A switch on a mounting plate is turned by a handle on the cabinet door. This part links them, and lets go when the door opens.

Datum: the mounting plate; Z toward the door.
- Switch end: a hub with a 6.1 mm square bore, Z 62.4 to 80, and an M4 clamping screw at Z 76. Behind it a round bore, about 9 mm wide, goes on down to Z 32.
- Handle end: a socket with a 6.35 mm square bore, Z 148.4 to 162.5, reached through a funnel with a 9 mm throat. Throat and socket are slotted to let the spring pin through. The door may stand 3 mm nearer or further.
- A spring pin, 2.5 × 14 mm, must sit crosswise at Z 155.5. It works with the door lock.
- Torque: 10 N m in use, 18 N m when forced against a stuck switch. It must not yield, and should twist less than 6°.
- The closing door must find it.
- 20,000 a year.

The bores ask for a 6 mm square, so I saw drawn bar to 120 mm and machine only the end and one hole.

Forced to 18 N m, the square sees 18,000 / (0.208 × 6³) = 400 MPa in shear. Plain drawn steel would yield, so the bar is 42CrMo4, hardened to 38 HRC. It twists by about 5° over the 68 mm between hub and socket.

The tip stands at Z 159.5. With the door 3 mm nearer it just reaches the end of the socket, so it cannot be longer. The hole for the spring pin lies 4 mm behind the tip, 2.5 mm across, through two flats.

The end is turned to a 45° point that leaves a flat 4 mm wide, so it slides down the funnel instead of catching on its edge. Across its rounded corners the shaft measures 8.2 mm and passes the 9 mm throat. Zinc protects it.

The model, in OpenSCAD:

```openscad
// Shaft. Z 0 is its tip, 159.5 from the mounting plate; the shaft runs from there toward the plate, into -Z.
// CROSS_Z and SHAFT_TIP count from the handle's rear face, 142 from the plate.

$fn = 96;

SHAFT = 6;
SHAFT_L = 120;
SHAFT_POINT = 2;
CROSS_Z = 13.5;
CROSS_D = 2.5;
SHAFT_TIP = 17.5;
CORNER_R = 0.4;
eps = 0.01;

module shaft() {
    difference() {
        translate([0, 0, -SHAFT_L])
            linear_extrude(SHAFT_L)
                offset(r = CORNER_R)
                    square(SHAFT - 2 * CORNER_R, center = true);

        // point
        rotate_extrude()
            polygon([
                [SHAFT_POINT - eps, eps],
                [SHAFT, SHAFT_POINT - SHAFT],
                [SHAFT, eps]
            ]);

        translate([0, 0, CROSS_Z - SHAFT_TIP])
            rotate([0, 90, 0])
                cylinder(d = CROSS_D, h = 2 * SHAFT, center = true);
    }
}

shaft();
```
